Design the first gear of a small toy drive, which sits on the motor's shaft. Distances run from the motor's front face along the shaft.

The steel shaft is 2 mm across, ends at 9.5 and is knurled over its last 4.5 mm. The motor's nose, 6 across, ends at 1.6. The pinion drives a PA6 face gear with 24 teeth, module 0.5, pressure angle 20°, at three to one. Those teeth lie between 6.1 and 7.3; their tips are 1.72 mm from the shaft's axis and the floor between them 2.75 mm. Another gear on the same pin turns beyond 10.0.

The motor runs at 10,000 rpm and gives 3 mN m at stall, in either direction. The pinion must never slip on the shaft. It runs greased in a closed case. We need 200,000 a year.

Three to one against 24 teeth leaves 8, so the pitch radius is only 2 mm. At stall the tooth force is 3 / 2 = 1.5 N, which is small for acetal, and acetal runs quietly against PA6.

So few teeth have thin roots. I shift them outward by 0.3 module, which thickens them. The tip radius becomes 2.55 mm, 0.2 mm clear of the face gear's floor, and the root radius 1.52 mm, 0.2 mm clear of its tips.

The pinion is 4.5 mm long. That is far more than the 1.2 mm of tooth contact, but the length is there to grip the shaft. The bore is 1.95 mm, a press of 0.05 mm, and the knurl bites into it against slip. About 0.55 mm of plastic remains between bore and tooth root.

It is a plain toothed cylinder, injection moulded along its axis, with no hub or shoulder, so it can be pressed on either way round.

The model, in CadQuery:

```python
"""Motor pinion about z. z = 0 is its end away from the motor, 8.7 from the motor's front face; z runs toward the motor."""

from math import acos, cos, pi, radians, sin, tan
import cadquery as cq

PIN_D = 2
MODULE = 0.5
PRESSURE = 20
SHIFT = 0.3
BACKLASH = 0.05
MOTOR_TEETH = 8
PINION_TEETH = 10
PINION_L = 4.5


def tip_radius(teeth, module=MODULE):
    return module * (teeth / 2 + (0.8 + SHIFT if teeth <= PINION_TEETH else 1 - SHIFT))


def half_tooth(teeth, radius, module=MODULE):
    """Half the angle that an involute tooth takes at a radius. Pinions are shifted out, wheels in."""
    shift, alpha = SHIFT if teeth <= PINION_TEETH else -SHIFT, radians(PRESSURE)
    here = acos(min(1, module * teeth / 2 * cos(alpha) / radius))
    return (pi / 2 + 2 * shift * tan(alpha) - BACKLASH / module) / teeth + tan(alpha) - alpha - tan(here) + here


def toothed(teeth, low, high, module=MODULE):
    """A spur wheel about z, with a tooth on +x."""
    tip = tip_radius(teeth, module)
    root = module * (teeth / 2 - 1.25 + (SHIFT if teeth <= PINION_TEETH else -SHIFT))
    start = max(root + 0.15, module * teeth / 2 * cos(radians(PRESSURE)))
    middle = (start + tip) / 2

    def at(r, way, k):
        angle = 2 * pi * k / teeth + way * half_tooth(teeth, r, module)
        return r * cos(angle), r * sin(angle)

    profile = cq.Workplane("XY", origin=(0, 0, low)).moveTo(*at(root, -1, 0))
    for k in range(teeth):
        profile = (
            profile.lineTo(*at(start, -1, k))
            .threePointArc(at(middle, -1, k), at(tip, -1, k))
            .lineTo(*at(tip, 1, k))
            .threePointArc(at(middle, 1, k), at(start, 1, k))
            .lineTo(*at(root, 1, k))
            .lineTo(*at(root, -1, k + 1))
        )
    return profile.close().extrude(high - low)


pinion = (
    toothed(MOTOR_TEETH, 0, PINION_L)
    .faces(">Z")
    .workplane(origin=(0, 0, 0))
    .hole(PIN_D - 2 * 0.025)
)

result = pinion
```
